To change its battery, a user pulls the pack out of the robot's back and carries it away by this part. The pack weighs about 4 kg. Its lid is flat, with a finger recess 104 mm wide, 38 mm high and 14 mm deep in the middle. Taking the lid's centre line as datum, M4 screws with 9 mm washers sit at x = ±82, level with the recess's middle. Inside the recess two release keys stand at x = ±31 to ±34. They are 32 mm tall, centred on the same line, and end 0.5 mm below the lid's face. One hand pinches them while the other pulls, so no pull may reach the keys and they must stay within reach. The part should not stick out when unused. 200 a year.

A rigid handle would either stand out from the back or fill the recess. A webbing strap lies flat over it, 2 mm thick, and yields as the fingers go past its edges into the recess. The gap there is 8 mm on each side, which is to be tried by hand.

The keys set the width. At 22 mm, the strap leaves 5 mm of each 32 mm key free above and below for the pinching fingers. It lies on the lid's face, so it passes 0.5 mm over the keys without touching them.

It is cut to 182 mm, with a 4.5 mm hole at each screw, 9 mm from the end. The washers spread the clamping over the weave, so the edge of a hole does not carry the pull alone. The pack's weight is only 4 × 9.81 = 39 N, but a flat strap pulls far harder on its ends. Fingers 20 mm thick in the 14 mm recess bow it out by 6 mm, so at worst, with all the pull at its middle, each end carries 39 / 2 × 82 / 6 = 270 N. Over the 35 mm² of webbing beside each hole that is 8 N/mm², and nylon or polyester webbing breaks at over 50. The weak spot is the 6.75 mm of weave between a hole and the strap's end, which relies on the washer's grip: a bolted sample is to be pulled to twice the load, 540 N, before the first batch. Laser cutting gives outline and holes in one step, and the corners are rounded to 3 mm.

CAD program (CadQuery, mm):

```python
"""Handle. Webbing, which is bolted to the lid at both ends and lies flat over the grip. The pack is drawn out and carried by it; it touches neither latch."""

import cadquery as cq

CLEAR = {2.5: 2.9, 3: 3.4, 4: 4.5, 5: 5.5, 6: 6.6}  # ISO 273 medium
HANDLE_SCREW_X = 82
STRAP = (22, 2)
STRAP_END = 9

width, thickness = STRAP
result = (
    cq.Workplane("XY")
    .box(2 * (HANDLE_SCREW_X + STRAP_END), width, thickness, centered=(True, True, False))
    .edges("|Z")
    .fillet(3)
    .pushPoints([(HANDLE_SCREW_X, 0), (-HANDLE_SCREW_X, 0)])
    .circle(CLEAR[4] / 2)
    .cutThruAll()
)
```
